- Closes the back of a delivery robot's body. Staff take it off to reach cables and door screws.
- Datum: the floor and the robot's upright axis.
- Opening to cover: 141.5 mm to each side, from height 432 up to the cap's rim at 922.
- The curved flanks beside it lie 183 mm behind the axis at height 425, 175 at 631 and 194 at 950, measured 142 off centre. Under the opening they meet across the back, 219 behind on the centre line at height 425.
- The cap's rim reaches 197 behind on the centre line and 193 at 142 off it.
- Two upright rails inside: outer faces 141 to each side, M3 threads 200 behind at heights 445 and 746, reaching to 205.
- The back should show no screws, and hold an A4 notice that sleeves do not catch.
- Reach no further than 250 mm behind the axis.
- Knocks from luggage, daily wiping.
- 2,000 a year.

The threads face sideways, so the panel is a shallow box whose side walls reach forward over the rails. That keeps the back free of screws.

It is moulded in ABS, 3 mm thick. The face leans 3.5 degrees, from 198 mm behind the axis at the top to about 228 at the foot. The sides narrow by 1 degree a side toward the back for the mould, and their front edges follow the flanks with a 0.6 mm gap at the wall's inner face. Farther out the flanks curve away, so from outside the gap shows as 1.3 mm at the top and 2.8 near the foot. Above 631 the flanks bulge. Straight edges there would leave only 0.15 mm at the inner face near height 790, and moulding scatter could make them touch, so the edges are cut back along the bulge, by 0.5 mm at its middle.

Four pads fill the space between side wall and rail, so the screws do not pull the wall in. Their 3.4 mm holes lie across the mould's opening direction. Drilling them in a jig avoids slides in the tool.

The notice lies in a field sunk 5 mm, 238 × 432 mm at its floor, with sloping edges. A4 fits with room to spare.

The lower corners are rounded at 15 mm and cover the opening's square corners by 1.4 mm. Rounded at 20, they would leave the last 0.6 mm bare.

At each upper corner the cap's rim stops 2 mm short of the back wall, so with an open top a wet cloth could drip inside. A 3 mm top wall closes it. It is cut to the flanks like the sides, but between them it reaches in under the rim, to 188 behind the axis. That is 5 mm in from the rim's outer edge at the corners. The wall falls by 1 degree toward the back, for the mould.

The part in FreeCAD (millimetres):

```python
"""Rear panel."""

import math
import FreeCAD as App
import Part
from FreeCAD import Vector

WALL = 3  # all large shells
SEAM = 0.6
FAR = 300  # past the outside of every shell
SIDES = (-1, 1)
CLEAR = {3: 3.4, 4: 4.5, 5: 5.5, 6: 6.6}  # ISO 273 medium
RIGHT = Vector(0, 1, 0)
WAIST_Z = 631
LOWER_ROWS = [
    (320, 244, 236, 238, 1.85, 1.92, 0),
    (350, 228, 231, 230, 2.1, 2.05, 0),
    (385, 213, 226, 222, 2.5, 2.22, 1),
    (425, 202, 219, 213, 3.2, 2.5, 2),
    (470, 196, 211, 204, 4, 2.9, 3),
    (520, 192, 203, 195, 5.2, 3.5, 4),
    (575, 188, 193, 186, 7, 4.5, 4),
    (610, 186, 187, 181, 8.2, 5.4, 4),
    (WAIST_Z, 185, 184, 178, 9, 6, 4),
]
TOP_ROW = (950, 185, 198, 194, 9, 6.5, 4)
PANEL_HALF, PANEL_Z, PANEL_TOP_X, PANEL_LEAN = 145, 425, 198, 3.5
FIELD_W, FIELD_H, FIELD_TOP, FIELD_DEPTH = 250, 444, 29, 5
BACK_HALF, BACK_Z = 141.5, 432  # opening behind the rear panel
PANEL_SCREW_X, PANEL_SCREW_ZS, RAIL_Y = 200, (445, 746), 141
RIM_Z = 922
TOP_WALL_X, TOP_WALL_Z = 188, RIM_Z - SEAM / 2  # front edge of the top wall, under the cap's rim
FLANK_BULGE = 0.5  # of the flanks between waist and top, where the panel's sides meet them


def slab(x0=-FAR, x1=FAR, y0=-FAR, y1=FAR, z0=0, z1=1000):
    return Part.makeBox(x1 - x0, y1 - y0, z1 - z0, Vector(x0, y0, z0))


def rounded(half, v0, v1, radius, placement):
    """A rounded rectangle from -half to half and from v0 to v1, placed."""
    u, low, high = half - radius, v0 + radius, v1 - radius
    up = Vector(0, 0, 1)
    wire = Part.Wire([
        Part.makeLine(Vector(-u, v0, 0), Vector(u, v0, 0)),
        Part.makeCircle(radius, Vector(u, low, 0), up, 270, 360),
        Part.makeLine(Vector(half, low, 0), Vector(half, high, 0)),
        Part.makeCircle(radius, Vector(u, high, 0), up, 0, 90),
        Part.makeLine(Vector(u, v1, 0), Vector(-u, v1, 0)),
        Part.makeCircle(radius, Vector(-u, high, 0), up, 90, 180),
        Part.makeLine(Vector(-half, high, 0), Vector(-half, low, 0)),
        Part.makeCircle(radius, Vector(-u, low, 0), up, 180, 270),
    ])
    return wire.transformed(placement.toMatrix())


def pin(at, way, d, length):
    return Part.makeCylinder(d / 2, length, at, way)


def plan_point(row, bearing):
    z, front, rear, half, n_front, n_rear, crown = row
    c, s = math.cos(math.radians(bearing)), math.sin(math.radians(bearing))
    n = n_rear if c > 0 else n_front
    r = (abs(c) ** n + abs(s) ** n) ** (-1 / n)
    return Vector(r * c * (rear if c > 0 else front - crown * (r * s) ** 2), r * s * half, z)


FACING_REAR = App.Rotation(Vector(0, 1, 0), Vector(0, 0, 1), Vector(1, 0, 0))  # x to the right, y up


def panel_plane(offset):
    """The leaning plane of the panel's back, moved outward."""
    lean = App.Rotation(Vector(0, 1, 0), -PANEL_LEAN) * FACING_REAR
    return App.Placement(Vector(PANEL_TOP_X, 0, RIM_Z), lean) * App.Placement(Vector(0, 0, offset), App.Rotation())


def panel_body(inset=0):
    """The wedge on the back, with its sunk poster field."""
    sections = []
    for length in (0, 90):
        grow = 1 - inset - length * math.tan(math.radians(1))  # covers the opening's square corners
        placement = App.Placement(Vector(150 + length, 0, 0), FACING_REAR)
        sections.append(rounded(PANEL_HALF + grow, PANEL_Z - grow, 1000 + grow, 15 + grow, placement))
    wedge = Part.makeLoft(sections, True, True)
    behind = Part.makeBox(2 * FAR, 4 * FAR, FAR, Vector(-FAR, -3 * FAR, 0))
    wedge = wedge.cut(behind.transformed(panel_plane(-inset).toMatrix()))

    sections = []
    for depth, grow in ((-1, 1.2), (FIELD_DEPTH, -6)):
        half_w = FIELD_W / 2 + grow + 0.35 * inset
        half_h = FIELD_H / 2 + grow + 0.35 * inset
        middle = -FIELD_TOP - FIELD_H / 2
        sections.append(rounded(half_w, middle - half_h, middle + half_h, 9 + grow, panel_plane(-inset - depth)))
    return wedge.cut(Part.makeLoft(sections, True, True))


def ahead_of_panel(gap=SEAM):
    """The flanks, where the rear panel's sides and its lower wall meet them."""
    meets = [(rear * (1 - ((BACK_HALF + 1) / half) ** n) ** (1 / n) + gap, z) for z, _, rear, half, _, n, _ in (*LOWER_ROWS[2:], TOP_ROW)]
    (x0, z0), (x1, z1) = meets[-2:]
    meets[-1:-1] = [(x0 + t * (x1 - x0) + 4 * t * (1 - t) * FLANK_BULGE, z0 + t * (z1 - z0)) for t in (0.25, 0.5, 0.75)]
    outline = [(0, meets[0][1]), *meets, (0, meets[-1][1]), (0, meets[0][1])]
    profile = Part.Face(Part.makePolygon([Vector(x, -FAR, z) for x, z in outline]))
    flanks = profile.extrude(Vector(0, 2 * FAR, 0))

    row_points = [plan_point(LOWER_ROWS[3], bearing) for bearing in range(-48, 49, 12)]
    points = [Vector(p.x + gap + SEAM, p.y, BACK_Z + 2) for p in row_points]
    edges = [Part.Arc(*points[k : k + 3]).toShape() for k in range(0, 8, 2)]
    edges.append(Part.makeLine(points[-1], points[0]))
    lower = Part.Face(Part.Wire(edges)).extrude(Vector(0, 0, -40))
    return flanks.fuse(lower).removeSplitter()


def under_top(inset=0):
    """All that lies under the top wall's face, which falls to the back by 1 degree for the mould."""
    return slab(z1=TOP_WALL_Z - inset).rotated(Vector(TOP_WALL_X, 0, TOP_WALL_Z), RIGHT, 1)


drilled = True

panel = panel_body().common(slab(x0=160).common(under_top()))
panel = panel.cut(panel_body(WALL).common(under_top(WALL)))
pads = [slab(PANEL_SCREW_X - 6, FAR, *sorted((side * RAIL_Y, side * FAR)), z - 5, z + 5) for side in SIDES for z in PANEL_SCREW_ZS]
pad_limit = panel_body(WALL / 3)
panel = panel.multiFuse([pad.common(pad_limit) for pad in pads]).removeSplitter()
between_flanks = slab(x0=TOP_WALL_X, y0=SEAM - BACK_HALF, y1=BACK_HALF - SEAM, z0=TOP_WALL_Z - 2 * WALL)  # here the top wall reaches in under the rim
panel = panel.cut(ahead_of_panel().cut(between_flanks))
if drilled:
    for side in SIDES:
        for z in PANEL_SCREW_ZS:
            panel = panel.cut(pin(Vector(PANEL_SCREW_X, side * (RAIL_Y - 1), z), RIGHT * side, CLEAR[3], 10))

result = panel.removeSplitter()
Part.show(result)
```
